Our gas meter measures a small side stream. It rises from one tap in the meter body, passes under a sensor chip and returns through a second tap. The carrier forms this path.

Datum: the body's flat top, midway between the taps.
- Taps: 2 mm holes at x ±9, each sealed by a 3 × 1.5 O-ring.
- Two steel capillaries, 0.79 mm outside and 8 mm long, are glued into the carrier and hang into the taps.
- A sensor board, 28 × 20 × 2 mm, closes the path from above, sealed by a 16 × 1.5 O-ring that may be laid oval. Its chip, 1.5 mm square, hangs 0.4 mm down at the centre.
- Four M2.5 screws at x ±9, y ±7 clamp board and carrier to the body. Washers and heads add 3 mm above the board, and all must stay below 11 mm.
- Free room: x ±15.5, y ±10.9.

Dry nitrogen, 10 bar gauge, 0 to 50 °C. A tool of its own is allowed for the 1,500 we need yearly.

Sealing faces above and below, a fine channel and two tiny holes suit a moulding. PPS-GF40 is stiff, creeps little under the screws and takes up hardly any moisture, so the O-ring faces stay true.

The carrier is 4.5 mm high. With board, washers and heads the stack reaches 9.5 mm, under the 11 mm limit.

The channel is 2.4 mm wide and 1 mm deep, which leaves 0.6 mm under the chip. Round it runs an oval groove. Its centre line is 2 × 18 + π × 6.1 = 55 mm long, the same as the 16 × 1.5 ring's, so the ring is not stretched. All O-ring grooves are 1.2 mm deep, a 20% squeeze.

The screws pass through ears outside the groove, so they need no seals. The capillaries sit in 0.85 mm holes, with 0.03 mm all round for glue.

A pocket 8.5 mm square and 1.3 mm deep cores the middle from below. It leaves about 2 mm under channel and groove, where a solid 3.5 mm could sink as it cools.

The model, in FreeCAD:

```python
"""Bypass carrier."""

import math

import FreeCAD as App
import Part
from FreeCAD import Vector

GROOVE_W = 2
GROOVE_DEPTH = 1.2
TAP_PITCH = 18
SMALL_Y = 7
SMALL_CLEAR = 2.7
CARRIER_W, CARRIER_H, CARRIER_EAR = 12, 4.5, 6
LEG_D, LEG_GLAND = 0.85, 6.2
BYPASS_W, BYPASS_DEPTH, OVAL_W = 2.4, 1, 6.1


def arc(x, y, z, radius, start, end):
    """Arc about (x, y, z) between two angles in degrees."""
    angles = [math.radians(a) for a in (start, (start + end) / 2, end)]
    return Part.Arc(*[Vector(x + radius * math.cos(a), y + radius * math.sin(a), z) for a in angles])


def closed_wire(arcs):
    """Wire through the arcs in order, with straight lines across the gaps."""
    edges = []
    for current, following in zip(arcs, arcs[1:] + arcs[:1]):
        edges.append(current.toShape())
        start, end = current.EndPoint, following.StartPoint
        if start.distanceToPoint(end) > 1e-6:
            edges.append(Part.LineSegment(start, end).toShape())
    return Part.Wire(edges)


def slot(width, depth):
    """Slot between the taps, sunk from the top face."""
    z = CARRIER_H - depth
    wire = closed_wire([
        arc(TAP_PITCH / 2, 0, z, width / 2, -90, 90),
        arc(-TAP_PITCH / 2, 0, z, width / 2, 90, 270),
    ])
    return Part.Face(wire).extrude(Vector(0, 0, depth))


def plan(inset, z):
    """Outline of the carrier at height z, moved inwards by inset."""
    fillet = 0.8
    tap_x = TAP_PITCH / 2
    end_r = CARRIER_W / 2 - inset
    ear_r = CARRIER_EAR / 2 - inset
    fillet_r = fillet + inset

    # centres of the fillets between the ears and the body
    inner_x = tap_x - CARRIER_EAR / 2 - fillet
    inner_y = CARRIER_W / 2 + fillet
    dx = CARRIER_EAR / 2 + fillet
    outer_x = tap_x + dx
    outer_y = math.sqrt((CARRIER_W / 2 + fillet) ** 2 - dx ** 2)
    a = math.degrees(math.atan2(outer_y, dx))

    half = [
        (inner_x, -inner_y, fillet_r, 90, 0),
        (tap_x, -SMALL_Y, ear_r, 180, 360),
        (outer_x, -outer_y, fillet_r, 180, 180 - a),
        (tap_x, 0, end_r, -a, a),
        (outer_x, outer_y, fillet_r, 180 + a, 180),
        (tap_x, SMALL_Y, ear_r, 0, 180),
        (inner_x, inner_y, fillet_r, 0, -90),
    ]
    arcs = [arc(x, y, z, r, start, end) for x, y, r, start, end in half]
    arcs += [arc(-x, -y, z, r, start + 180, end + 180) for x, y, r, start, end in half]
    return closed_wire(arcs)


inset = CARRIER_H * math.tan(math.radians(1))
part = Part.makeLoft([plan(0, 0), plan(inset, CARRIER_H)], True, True)

groove = slot(OVAL_W + GROOVE_W, GROOVE_DEPTH).cut(slot(OVAL_W - GROOVE_W, GROOVE_DEPTH))
part = part.cut(groove)

# measuring channel
part = part.cut(slot(BYPASS_W, BYPASS_DEPTH))

# cored from below
core = Part.makeBox(8.5, 8.5, 1.3, Vector(-8.5 / 2, -8.5 / 2, 0))
core = core.makeFillet(1, [e for e in core.Edges if e.BoundBox.ZLength > 1])
part = part.cut(core)

for x in (-TAP_PITCH / 2, TAP_PITCH / 2):
    # seats of the capillaries and O-ring glands
    part = part.cut(Part.makeCylinder(LEG_GLAND / 2, GROOVE_DEPTH, Vector(x, 0, 0)))
    part = part.cut(Part.makeCylinder(LEG_D / 2, CARRIER_H + 2, Vector(x, 0, -1)))
    for y in (-SMALL_Y, SMALL_Y):
        part = part.cut(Part.makeCylinder(SMALL_CLEAR / 2, CARRIER_H + 2, Vector(x, y, -1)))

result = part.removeSplitter()
Part.show(result)
```
